**Double gear ahead of a robot vacuum's drive wheel**

- Takes torque from a small acetal pinion and drives the gear on the wheel's axle.
- Runs on a fixed 2 mm steel pin, between faces 6.35 mm apart.
- Input mate: 12 teeth, module 0.6, 20°, profile shift +0.3, centres 13.2 mm. It works on the first 2.6 mm from the gear's lower end, the datum.
- Output mate: 30 teeth in acetal, module 0.8, 20°, addendum 0.9 module, shift −0.3, centres 15.6 mm. It lies from 2.9 to 6.05 mm.
- Tooth force at the output: 26 N when the robot climbs a sill, about 9 N in normal driving.
- Speed about 260 rpm, in both directions.
- Needed: 200,000 a year.

The output teeth settle this gear. Centres of 15.6 mm at module 0.8 make 39 teeth in all, so only 9 remain for the pinion, and they carry 26 N.

With a form factor of 0.25 the root stress is 26 / (0.8 × 3.15 × 0.25) = 41 MPa. That is too close to the limit of damp plain nylon, so the gear is moulded in PA6 with 30% glass.

- The pinion's roots have a 0.25 mm radius, because the load reverses and sharp corners would start cracks.
- A profile shift of +0.3 thickens the teeth at the root, and the addendum of 0.9 matches the mate.
- The input wheel has 32 teeth of module 0.6, on a 2.6 mm face.
- The bore is 2.2 mm. Between bore and tooth root 1.8 mm of material remains.
- Three pin gates, evenly spaced in the recess of the lower face, keep the wheel round. A single gate would lie to one side of the bore, and the glass would draw the wheel oval. In the recess their stubs stay clear of the face that the gear runs on.
- The length of 6.05 mm leaves 0.3 mm of end float.

CAD program (CadQuery, mm):

```python
"""Last step gear."""

import math
import cadquery as cq

PLAY = 0.2  # of the bore on its steel pin, in diameter
MODULE, SHIFT, BACKLASH = 0.6, 0.3, 0.1
STEP_TEETH = 32
LAST_MODULE = 0.8
LAST_TEETH = 9
LAST_ADDENDUM = 0.9
ROOT_R = 0.25
STEP_FACE = 2.6
LAST_STEP_L = 6.05
PIN_D = 2


def polar(r, angle):
    return r * math.cos(math.radians(angle)), r * math.sin(math.radians(angle))


def toothed(teeth, shift, z0, z1, module=MODULE, addendum=1, root_r=0):
    """Involute teeth, 20 degrees, the first one on the x axis, from z0 to z1."""
    pressure = math.radians(20)
    pitch = module * teeth / 2
    base, root, tip = pitch * math.cos(pressure), pitch - module * (addendum + 0.25 - shift), pitch + module * (addendum + shift)
    thickness = module * (math.pi / 2 + 2 * shift * math.tan(pressure)) - BACKLASH / 2

    def half(r):
        roll = math.acos(min(base / r, 1))
        return math.degrees(thickness / (2 * pitch) + math.tan(pressure) - pressure - math.tan(roll) + roll)

    start = max(base, root)
    flank = 0.6 * start + 0.4 * tip
    pitch_angle = 360 / teeth
    profile = cq.Workplane("XY", origin=(0, 0, z0)).moveTo(*polar(root, -half(root)))
    for middle in (k * pitch_angle for k in range(teeth)):
        if root < start:
            profile = profile.lineTo(*polar(start, middle - half(start)))
        profile = (
            profile
            .threePointArc(polar(flank, middle - half(flank)), polar(tip, middle - half(tip)))
            .threePointArc(polar(tip, middle), polar(tip, middle + half(tip)))
            .threePointArc(polar(flank, middle + half(flank)), polar(start, middle + half(start)))
        )
        if root < start:
            profile = profile.lineTo(*polar(root, middle + half(root)))
        profile = profile.threePointArc(
            polar(root, middle + pitch_angle / 2), polar(root, middle + pitch_angle - half(root))
        )
    solid = profile.close().extrude(z1 - z0)
    if root_r:
        solid = (
            solid.edges("|Z")
            .filter(lambda e: math.hypot(e.Center().x, e.Center().y) < root + 0.01)
            .fillet(root_r)
        )
    return solid


def turned(profile):
    """A profile of radii and heights, revolved about the z axis."""
    return cq.Workplane("XZ").polyline(profile).close().revolve(360, (0, 0, 0), (0, 1, 0))


def bore(d, mouth, bottom, lead=0.3):
    """A straight hole with a lead-in chamfer at its mouth."""
    way = math.copysign(1, bottom - mouth)
    return turned([(0, mouth), (d / 2 + lead, mouth), (d / 2, mouth + way * lead), (d / 2, bottom), (0, bottom)])


length = LAST_STEP_L
pinion = toothed(LAST_TEETH, SHIFT, STEP_FACE, length, LAST_MODULE, LAST_ADDENDUM, ROOT_R)

result = (
    toothed(STEP_TEETH, -SHIFT, 0, STEP_FACE)
    .cut(turned([(3.6, 0), (7, 0), (6.8, 1), (3.8, 1)]))
    .union(pinion)
    .cut(bore(PIN_D + PLAY, 0, length))
)
```
